A servo motor turns a robot's base axis through a spur gear, and this is the gear on the motor's shaft.

Distances count from the motor's mounting face along its shaft. The shaft is 24 mm thick and 40 long, with an 8 mm key between 12 and 38. The mating gear has 96 teeth of module 2, 20° pressure angle, and lies from 27 to 41. The two axes are 124 mm apart. The motor and your gear are lifted in and out together through a 76 mm hole; below it the room ends at 47.

At the axis's peak the shaft gives 23 N m, reversing constantly, at up to 4,200 rpm, in oil. Play here shows up at the arm's tip, so keep it small but never let the teeth bind. The gear must not wander along the shaft. We make 400 robots a year.

The centre distance fixes the tooth count: 2 × 124/2 − 96 = 28 teeth, 60 mm over the tips, which passes the 76 mm hole. The teeth are 16 wide, 1 mm past the mating gear at each end, so small axial errors cost no contact.

The tooth force is 23/0.028 = 820 N. Over 14 mm at module 2 that gives only about 80 MPa at the root. Wear under constant reversing matters more, so I take 16MnCr5, hobbed and case-hardened on the teeth. The bore is ground afterwards, true to the teeth, since hardening distorts it and runout would show as changing play. The teeth are thinned by 0.05 mm for backlash.

A 40 mm hub reaches back toward the motor, to 6 from its face. It leaves 4.7 mm over the broached keyway and takes an M6 set screw at 90° to the key. The key carries the torque, and the screw only keeps the gear in place.

The part in CadQuery (millimetres):

```python
"""A1 pinion: the gear on the motor of A1, the base axis.

The motor's mounting face lies at z = 564 and its shaft points toward -z, so a distance from that face is 564 - z.
"""

import math
import cadquery as cq

A1_MOTOR_FACE = 564
MODULE, TEETH = 2, 28
START, END = 522, 538
BACKLASH = 0.05  # what this gear's teeth are thinned by
TIP = MODULE * (TEETH + 2)
SHAFT, KEY = 24, 8
KEYWAY_TOP = SHAFT / 2 + 3.3  # DIN 6885: from a hub's axis to the floor of its keyway
A1_PINION_HUB = 40
HUB_END = A1_MOTOR_FACE - 6
A1_SET_SCREW_AT = A1_MOTOR_FACE - 16
SET_SCREW = 6


def polar(r, angle):
    return r * math.cos(angle), r * math.sin(angle)


def tooth_half_angle(radius):
    """Half the angle that an involute tooth of 20 degrees takes at a radius."""
    pitch, pressure = MODULE * TEETH / 2, math.radians(20)
    rolled = math.acos(min(1, pitch * math.cos(pressure) / radius))
    thick = MODULE * math.pi / 2 - BACKLASH
    return thick / (2 * pitch) + math.tan(pressure) - pressure - math.tan(rolled) + rolled


def tooth_gap():
    """The gap between two teeth, centred on +x."""
    top, root = TIP / 2 + 0.1, TIP / 2 - 2.25 * MODULE
    low = max(root + 0.25 * MODULE, MODULE * TEETH / 2 * math.cos(math.radians(20)))
    flank = [polar(r, math.pi / TEETH - tooth_half_angle(r)) for r in (low, (low + top) / 2, top)]
    other = [(x, -y) for x, y in flank]
    return (
        cq.Workplane("XY", origin=(0, 0, START))
        .moveTo(*flank[0])
        .threePointArc(flank[1], flank[2])
        .lineTo(top + 0.2, 0)
        .lineTo(*other[2])
        .threePointArc(other[1], other[0])
        .lineTo(root, 0.7 * other[0][1])
        .lineTo(root, 0.7 * flank[0][1])
        .close()
        .extrude(END - START)
    )


# A pinion with its hub toward the motor; it slides on over the key, and a set screw holds it.
pinion = (
    cq.Workplane("XZ")
    .polyline([
        (SHAFT / 2, START),
        (TIP / 2, START),
        (TIP / 2, END),
        (A1_PINION_HUB / 2, END),
        (A1_PINION_HUB / 2, HUB_END - 1),
        (A1_PINION_HUB / 2 - 1, HUB_END),
        (SHAFT / 2 + 0.5, HUB_END),
        (SHAFT / 2, HUB_END - 0.5),
    ])
    .close()
    .revolve(360, (0, 0, 0), (0, 1, 0))
)

keyway = cq.Workplane("XY", origin=(0, 0, START)).box(
    KEYWAY_TOP, KEY, HUB_END - START, centered=(False, True, False)
)
set_screw_hole = (
    cq.Workplane("XZ", origin=(0, 0, A1_SET_SCREW_AT))
    .circle(SET_SCREW / 2)
    .extrude(-(A1_PINION_HUB / 2 + 1))
)
pinion = pinion.cut(keyway).cut(set_screw_hole)

gap = tooth_gap()
for k in range(TEETH):
    pinion = pinion.cut(gap.rotate((0, 0, 0), (0, 0, 1), 360 * (k + 0.5) / TEETH))

result = pinion
```
